An underwater cleaning robot of 21 kg crawls over floors, steps and tiled walls on two tracks. Widths count outward from the track's inner edge; mm.

- Two wheels, 150 across, 270 between fixed axles. There is no tensioner.
- Each wheel has 60 tooth gaps, 3.8 wide and 3 deep, from 1 to 14.5.
- A groove from 14.5 to 23, 3.5 deep, is there to guide the track. A plain drum, notched only at its inner edge, follows to 53.5.
- Drive torque is 1.3 N m in work and 5 N m at most.
- The track must touch a wall or floor before any hard part: these reach 90 from the axles at the floor, 92 ahead of them at the nose, and 53.5 sideways.
- Room: 110 from the axles, 95 sideways.
- Inside the loop, between the wheels, stands a fixed plastic pod as wide as the belt. It reaches from 70 below the axles to 69 above.
- The track is fitted by hand from outside, once the wheel's outer half is off.
- Chlorine, salt, 5 to 35 °C, sun.
- 3,000 a year.

Without a tensioner the track has to be its own spring. EPDM of 70 Shore A, pressed as one endless loop, resists chlorine and sun. Its free length suits axles 265.2 apart, so fitting stretches it 1% and each strand pulls about 22 N.

That tension cannot pass 5 N m by friction: both strands together give at most 44 x 0.075 = 3.3 N m. So 126 teeth, 2.6 high, mesh with the wheels, 30 at a time on each. They are spaced wider on the straights and close up to the wheel's pitch in the bend.

The belt is 51 wide and 5 thick. A rib 6.5 wide and 3 high runs in the groove with 1 of play each side. It passes 72 from the axles' line, so it clears the pod by 2 below and 3 above. On a step's edge the lower strand bends up further than that, and the rib slides on the pod.

Outside stand 48 fins, 15 high. They reach 95 from the axles and overhang the belt by 21, tapering to a thin end, so rubber touches first in both directions.

The part in CadQuery (millimetres):

```python
"""Track. 70 Shore A, drawn at its free length, so into the wheels that stretch it; z runs outward from its inner edge."""

import math
import cadquery as cq

WHEELBASE = 270
WHEEL_R = 75
TRACK_Y, BELT_W, BELT_T = 133, 51, 5
TRACK_SPAN = WHEELBASE - 4.8  # moulded 1% short: stretched on, each strand pulls about 22 N
FINS, FIN_H, FIN_ROOT, FIN_TIP, FIN_OVERHANG = 48, 15, 9, 2.4, 21
GUIDE_Y, GUIDE_W, GUIDE_H = 148.5, 6.5, 3  # rib inside the track
TRACK_TEETH, TOOTH_H, TOOTH_ROOT, TOOTH_TIP = 126, 2.6, 3.3, 2.8  # beside that rib, in mesh with the wheels
WHEEL_TEETH = 60


def place_at(x, y, angle=0):
    return cq.Location((x, y, 0), (0, 0, 1), angle)


def fin_places():
    """Even steps along the belt's outside, each with its y pointing outward."""
    r = WHEEL_R + BELT_T
    half, centre = TRACK_SPAN + math.pi * r, TRACK_SPAN / 2
    places = []
    for k in range(FINS // 2):
        run = 2 * half * k / FINS - centre
        if run < 0:
            place = place_at(centre + run, r)
        elif run < math.pi * r:
            place = place_at(centre, 0, -math.degrees(run / r)) * place_at(0, r)
        else:
            place = place_at(centre - run + math.pi * r, -r, 180)
        places += [place, place_at(0, 0, 180) * place]
    return places


def tooth_places():
    """Along the belt's inside, each with its y pointing inward. Round the wheels they close up to the wheels' pitch."""
    bent, straight = WHEEL_TEETH // 2, (TRACK_TEETH - WHEEL_TEETH) // 2
    half = [place_at(TRACK_SPAN * ((k + 0.5) / straight - 0.5), -WHEEL_R) for k in range(straight)]
    half += [place_at(TRACK_SPAN / 2, 0, 180 * (k + 0.5) / bent) * place_at(0, -WHEEL_R) for k in range(bent)]
    return half + [place_at(0, 0, 180) * place for place in half]


def trapezoid(root, tip, foot, top):
    return [(-root / 2, foot), (root / 2, foot), (tip / 2, top), (-tip / 2, top)]


finger = (  # the finger that overhangs
    cq.Workplane("XY")
    .workplane(offset=BELT_W)
    .polyline(trapezoid(7, FIN_TIP, 0.5 - BELT_T, FIN_H))
    .close()
    .workplane(offset=FIN_OVERHANG)
    .polyline(trapezoid(2, 1.4, 2 - BELT_T, FIN_H))
    .close()
    .loft(ruled=True)
)
fin = (
    cq.Workplane("XY")
    .polyline(trapezoid(FIN_ROOT, FIN_TIP, -1, FIN_H))
    .close()
    .extrude(BELT_W)
    .union(finger)
)
tooth = (
    cq.Workplane("XY")
    .polyline(trapezoid(TOOTH_ROOT, TOOTH_TIP, -0.5, TOOTH_H))
    .close()
    .extrude(GUIDE_Y - TRACK_Y)
)

belt = (
    cq.Workplane("XY")
    .slot2D(TRACK_SPAN + 2 * (WHEEL_R + BELT_T), 2 * (WHEEL_R + BELT_T))
    .slot2D(TRACK_SPAN + 2 * WHEEL_R, 2 * WHEEL_R)
    .extrude(BELT_W)
)
guide = (
    cq.Workplane("XY")
    .workplane(offset=GUIDE_Y - TRACK_Y)
    .slot2D(TRACK_SPAN + 2 * WHEEL_R + 2, 2 * WHEEL_R + 2)
    .slot2D(TRACK_SPAN + 2 * (WHEEL_R - GUIDE_H), 2 * (WHEEL_R - GUIDE_H))
    .extrude(GUIDE_W)
)
teeth = cq.Workplane("XY").pushPoints(tooth_places()).eachpoint(lambda place: tooth.val().moved(place))
fins = cq.Workplane("XY").pushPoints(fin_places()).eachpoint(lambda place: fin.val().moved(place))

result = belt.union(guide).union(teeth).union(fins)
```
